This shaft carries the rotor of a 1 kW servo motor: 15 N m at peak, up to 3000 rpm, with 980 N sideways 32.5 mm in front of the mounting face and 392 N along it either way. From that face it ends 56 mm in front. The last 47 mm are 22 h6, with an 8 x 7 x 36 key 4 mm from the tip and an M6 thread.

A 24 mm lip seal sits at the face. Behind it come a 25 mm bore bearing from 6.5 to 23.5 mm, held both ways; a rotor core from 32 to 77 mm, bored 32 −0.045/+0.025, with a 10 x 8 x 36 key at its middle and a 2 mm disc at each end; a 20 mm bore bearing from 89 to 103 mm; and an encoder hub of 8 mm bore from 118 to 125 mm. The hub's flat lies 3.5 mm from the axis, in line with the keys. We make 20,000 a year.

Bearings, core and encoder hub are pushed on from one end or the other, so the diameters fall both ways from a 35 mm collar, against which the core's first disc stops. C45 bar is turned in two set-ups, the keyways and flat are milled, and the seats are ground.

The core seat is 32.06 h7, which makes every core 0.01 to 0.105 mm tight. The bearing seats are 0.012 mm over nominal. A shoulder behind the front bearing and a 1.3 mm wide circlip groove in front of it hold that bearing both ways.

The groove, 23.9 mm across, is the critical notch under the belt: 980 N × 39 mm gives 38 N m and 29 MPa. That is low for this steel even with a sharp notch. Both keyways are closed at their ends and share one direction with the encoder flat, so the magnet poles and the encoder keep a fixed angle. The M6 thread is 20 mm deep.

The part in FreeCAD (millimetres):

```python
"""Shaft, standing on its encoder end at z = 0, with its tip up at 181; the mounting face is at z = 125.

The heights in the constants count from the motor's rear end, 41 below the shaft's.
"""

import FreeCAD as App
import Part
from FreeCAD import Vector

PITCH = {3: 0.5, 4: 0.7, 5: 0.8, 6: 1.0}
BODY_L = 166
SHEET = 0.5
SHEETS = 90
STACK_Z = 89
STACK = SHEET * SHEETS
CORE_BORE = 32
DISC_T = 2
FRONT_BEARING, FRONT_BEARING_Z = (25, 36.6, 62, 17), 142.5
REAR_BEARING, REAR_BEARING_Z = (20, 28.6, 47, 14), 63  # 6204
SEAL_BORE = 24
SEAL_Z = 162.5
SHAFT_CLIP = (23.9, 1.2, 1.3)  # DIN 471 25
SHAFT_D, SHAFT_OUT, SHAFT_USABLE, SHAFT_EDGE = 21.994, 56, 47, 0.4  # 22 h6
KEY_W, KEY_H, KEY_L, KEY_BACK, KEY_FLOOR, KEY_FIT, TIP_THREAD = 8, 7, 36, 4, 7, 0.03, 20  # DIN 6885 key in a P9 keyway, M6 in the end
SHAFT_Z, STUB_D, STUB_L, COLLAR_D, SEAT_FIT, CORE_FIT = 41, 7.98, 8, 35, 0.012, 0.06
CORE_KEY_W = 10
CORE_KEY_FLOOR = 11
CORE_KEY_Z = STACK_Z + STACK / 2
FLAT_Y, FLAT_L = 3.5, 7.5  # a flat on the stub, in line with the keys, clocks the encoder's magnet to the poles
SHAFT_TOP = BODY_L + SHAFT_OUT
KEY_Z = SHAFT_TOP - KEY_BACK - KEY_L / 2
KEYWAYS = [(KEY_W, KEY_FLOOR, KEY_Z), (CORE_KEY_W, CORE_KEY_FLOOR, CORE_KEY_Z)]
SHAFT_STEPS = [  # diameter, and the height at which it ends
    (STUB_D, SHAFT_Z + STUB_L), (16, REAR_BEARING_Z - 1), (REAR_BEARING[0] + SEAT_FIT, REAR_BEARING_Z + REAR_BEARING[3]),
    (26, STACK_Z - DISC_T - 3), (COLLAR_D, STACK_Z - DISC_T), (CORE_BORE + CORE_FIT, STACK_Z + STACK + DISC_T + 1), (31, FRONT_BEARING_Z),
    (FRONT_BEARING[0] + SEAT_FIT, SEAL_Z + 0.5), (SEAL_BORE, SHAFT_TOP - SHAFT_USABLE), (SHAFT_D, SHAFT_TOP)]


def half_section(points):
    """A face in the XZ plane from radii and heights."""
    corners = [Vector(r, 0, z) for r, z in points]
    return Part.Face(Part.makePolygon(corners + corners[:1]))


def turned(points):
    return half_section(points).revolve(Vector(0, 0, 0), Vector(0, 0, 1), 360)


def keyway(width, floor, z):
    """A round-ended slot along the shaft, from its floor outwards; z is its middle."""
    r = width / 2
    low, high = z - KEY_L / 2 + r, z + KEY_L / 2 - r
    edges = [
        Part.LineSegment(Vector(r, floor, low), Vector(r, floor, high)).toShape(),
        Part.Arc(Vector(r, floor, high), Vector(0, floor, high + r), Vector(-r, floor, high)).toShape(),
        Part.LineSegment(Vector(-r, floor, high), Vector(-r, floor, low)).toShape(),
        Part.Arc(Vector(-r, floor, low), Vector(0, floor, low - r), Vector(r, floor, low)).toShape(),
    ]
    return Part.Face(Part.Wire(edges)).extrude(Vector(0, KEY_H, 0))


def tapped(solid, size, depth, top):
    """A blind thread down from the given height, with the tap drill's run-on."""
    drilled = depth + 2 * PITCH[size]
    solid = solid.cut(Part.makeCylinder(size / 2, depth, Vector(0, 0, top - depth)))
    return solid.cut(Part.makeCylinder((size - PITCH[size]) / 2, drilled, Vector(0, 0, top - drilled)))


def shaft_line():
    """Radius and height along the shaft; each step has a chamfer, and a low step is all chamfer."""
    line = [(STUB_D / 2 - SHAFT_EDGE, 0), (STUB_D / 2, SHAFT_EDGE)]
    for (d, end), (following, _) in zip(SHAFT_STEPS, SHAFT_STEPS[1:]):
        z, low, high, way = end - SHAFT_Z, min(d, following) / 2, max(d, following) / 2, 1 if following > d else -1
        step = [(low, z), (high - SHAFT_EDGE, z), (high, z + way * SHAFT_EDGE)] if high - low > 2 * SHAFT_EDGE else [(low, z), (high, z + way * (high - low))]
        line += step[::way]
    return line + [(SHAFT_D / 2, SHAFT_TOP - SHAFT_Z - SHAFT_EDGE), (SHAFT_D / 2 - SHAFT_EDGE, SHAFT_TOP - SHAFT_Z)]


foot = SHAFT_TOP - SHAFT_Z
shaft = turned([(0, 0), *shaft_line(), (0, foot)])
groove = FRONT_BEARING_Z + FRONT_BEARING[3] - SHAFT_Z
shaft = shaft.cut(turned([(SHAFT_CLIP[0] / 2, groove), (COLLAR_D, groove), (COLLAR_D, groove + SHAFT_CLIP[2]), (SHAFT_CLIP[0] / 2, groove + SHAFT_CLIP[2])]))
for width, floor, z in KEYWAYS:
    shaft = shaft.cut(keyway(width - KEY_FIT, floor, z - SHAFT_Z))
shaft = shaft.cut(Part.makeBox(STUB_D, STUB_D, FLAT_L, Vector(-STUB_D / 2, FLAT_Y, 0)))
shaft = tapped(shaft, 6, TIP_THREAD, foot)

result = shaft
Part.show(result)
```
